Two equal reduction stages follow each other in a robot's wrist drive, and the same wheel is to serve in both. That makes 3,000 wheels a year for 1,500 arms.

The wheel has 38 teeth and meets a 24-tooth pinion of module 1 at 31 mm centres. The pinion's face is 12 mm wide. Each shaft offers a seat 10.02 mm across and 10 mm long, ending at a shoulder, with a key 3 mm wide and 8 mm long in its middle. The pinion's teeth start 1 mm beyond the shoulder's plane and end 1 mm past the seat's open end.

In the first stage the wheel turns in a bore 44 mm across. In the second, the wheel of another drive turns beside it in the same plane, 51.6 mm across its tips and 46.66 mm away from axis to axis. The second stage is loaded harder, with peaks of 9.5 N m in both directions. One stage runs in grease and the other in oil.

The seat is 10 mm long and the pinion overlaps it by 1 mm at each end, so a plain disc 10 mm thick uses all the width there is. Its tips are 40 mm across, 2 mm clear of the bore. The wheel beside it in the second stage is closer: 46.66 - 20 - 25.8 = 0.86 mm from tip to tip, so the tips can't grow.

Tooth force at the peak is 9.5 / 0.019 = 500 N, or about 130 MPa at the root. Case-hardened 16MnCr5 takes that and resists wear.

A 10 mm bore on the 10.02 mm seat is a press fit. At that interference it holds about 35 N m by friction, so the 3 mm key is a safeguard and doesn't hammer when the drive reverses. The bore is ground after hardening, because the quench would spoil so fine a fit.

Without a raised hub the blanks lie flat on one another, and several can be hobbed on one arbor. The keyway is broached straight through.

CAD program (build123d, mm):

```python
"""J6 spur wheel."""

from math import acos, cos, degrees, pi, radians, sin, tan
from typing import NamedTuple
from build123d import *

BACKLASH = 0.06
KEYS = {9: (3, 1.4), 10: (3, 1.4), 15: (5, 2.3), 19: (6, 2.8), 24: (8, 3.3)}  # bore: width, depth in the hub
CHIP_ROOM, CHIP_LAND = 4, 3  # the groove that a blind keyway runs out into, and the plain bore beyond it


class Wheel(NamedTuple):
    module: float
    teeth: int
    z0: float
    z1: float
    bore: float = 0


J6_WHEEL = Wheel(1, 38, 0, 10, 10)
CUT = Mode.SUBTRACT


def polar(r, angle):
    return r * cos(radians(angle)), r * sin(radians(angle))


def rect(u0, u1, v0, v1):
    return [(u0, v0), (u1, v0), (u1, v1), (u0, v1)]


def stepped(outside, inside=None, edge=0.5):
    """A turned profile from its steps (z, diameter, z, diameter, ..., z), with a chamfer on each square outer edge."""
    def corners(steps):
        return [(d, z) for k, d in enumerate(steps) if k % 2 for z in (steps[k - 1], steps[k + 1])]
    return chamfered(corners(outside) + corners(inside or (outside[0], 0, outside[-1]))[::-1], edge)


def chip_room(bore, floor):
    """The groove near the floor of a blind keyed bore: its diameter, from, to."""
    return bore + 2 * KEYS[bore][1] + 1.4, floor - CHIP_LAND - CHIP_ROOM, floor - CHIP_LAND


def chamfered(profile, edge=0.5):
    result = []
    for k, (d, z) in enumerate(profile):
        a, b = (Vector((p[0] - d) / 2, p[1] - z) for p in (profile[k - 1], profile[(k + 1) % len(profile)]))
        size = min(edge, 0.4 * a.length, 0.4 * b.length)
        if d and abs(a.dot(b)) < 1e-9 and a.cross(b).Z < 0 and size > 0.25:
            result += [(round(d + 2 * size * v.X / v.length, 3), round(z + size * v.Y / v.length, 3)) for v in (a, b)]
        else:
            result.append((d, z))
    return result


def outline(plane, points, r=0):
    """A face from its corners, each rounded by r or by a radius of its own."""
    corners, stretches = [Vector(*p[:2]) for p in points], []
    for k, p in enumerate(corners):
        radius = points[k][2] if len(points[k]) > 2 else r
        a, b = (corners[k - 1] - p).normalized(), (corners[(k + 1) % len(corners)] - p).normalized()
        half = radians(a.get_angle(b)) / 2
        run = radius / tan(half)
        stretches.append([p + a * run, p + (a + b).normalized() * radius * (1 / sin(half) - 1), p + b * run] if radius else [p])
    edges = []
    for k, stretch in enumerate(stretches):
        if len(stretch) > 1:
            edges.append(Edge.make_three_point_arc(*stretch))
        onward = stretches[(k + 1) % len(stretches)][0]
        if (onward - stretch[-1]).length > 1e-6:
            edges.append(Edge.make_line(stretch[-1], onward))
    return plane * Face(Wire(edges))


def prism(plane, points, length, r=0, mode=Mode.ADD):
    extrude(outline(plane, points, r), length, dir=plane.z_dir, mode=mode)


def turned(profile, plane=Plane.XY, mode=Mode.ADD, r=0):
    """Revolves (diameter, height) corners about the plane's normal."""
    side = Plane(plane.origin, x_dir=plane.x_dir, z_dir=-plane.y_dir)
    revolve(outline(side, [(p[0] / 2, *p[1:]) for p in profile], r), Axis(plane.origin, plane.z_dir), mode=mode)


def rounds(plane, d, z0, z1, spots=((0, 0),), mode=Mode.ADD):
    with Locations(*[plane.location * Pos(u, v, (z0 + z1) / 2) for u, v in spots]):
        Cylinder(d / 2, abs(z1 - z0), mode=mode)


def machine(features):
    for feature in features.values():
        feature.cut()


def keyway(bore, z0, z1):
    """The DIN 6885 keyway of a hub, toward +X."""
    width, depth = KEYS[bore]
    prism(Plane.XY.offset(z0), rect(0, bore / 2 + depth, -width / 2, width / 2), z1 - z0, mode=CUT)


def involute(base, r):
    """How far a 20 degree involute has turned at r since its pitch circle, in radians."""
    angle = acos(min(1, base / r))
    return tan(angle) - angle - tan(radians(20)) + radians(20)


def spur_teeth(module, teeth, z0, z1):
    """A 20 degree involute wheel with a tooth on +X."""
    pitch = module * teeth / 2
    base, tip, root = pitch * cos(radians(20)), pitch + module, pitch - 1.25 * module

    def half(r):
        return degrees((pi * module / 2 - BACKLASH) / (2 * pitch) - involute(base, r))

    low, edges = max(base, root), []
    for k in range(teeth):
        at, step = 360 * k / teeth, 360 / teeth
        for side in (-1, 1):
            edges.append(Edge.make_three_point_arc(*[polar(r, at + side * half(r)) for r in (low, pitch, tip)]))
            if root < low:
                edges.append(Edge.make_line(polar(root, at + side * half(low)), polar(low, at + side * half(low))))
        edges.append(Edge.make_line(polar(tip, at - half(tip)), polar(tip, at + half(tip))))
        edges.append(Edge.make_line(polar(root, at + half(low)), polar(root, at + step - half(low))))
    extrude(Pos(Z=z0) * Face(Wire(edges)), z1 - z0, dir=(0, 0, 1))


WRIST_WHEEL_HUB = stepped((0, 18, 10), (0, 10, 10), 0.3)
wheel = J6_WHEEL
hub = WRIST_WHEEL_HUB
floor = 0
features = None

start, end = min(z for _, z in hub), max(z for _, z in hub)
with BuildPart() as piece:
    spur_teeth(*wheel[:4])
    turned(hub)
    bore = hub[next(k for k, p in enumerate(hub) if p[1] == end) + 1:]
    turned([(0, bore[0][1]), *bore, (0, bore[-1][1])], mode=CUT)
    if floor:
        rounds(Plane.XY, *chip_room(wheel.bore, floor), mode=CUT)
    if wheel.bore:
        keyway(wheel.bore, start, floor - CHIP_LAND if floor else end)
    machine(features or {})

result = piece.part
```
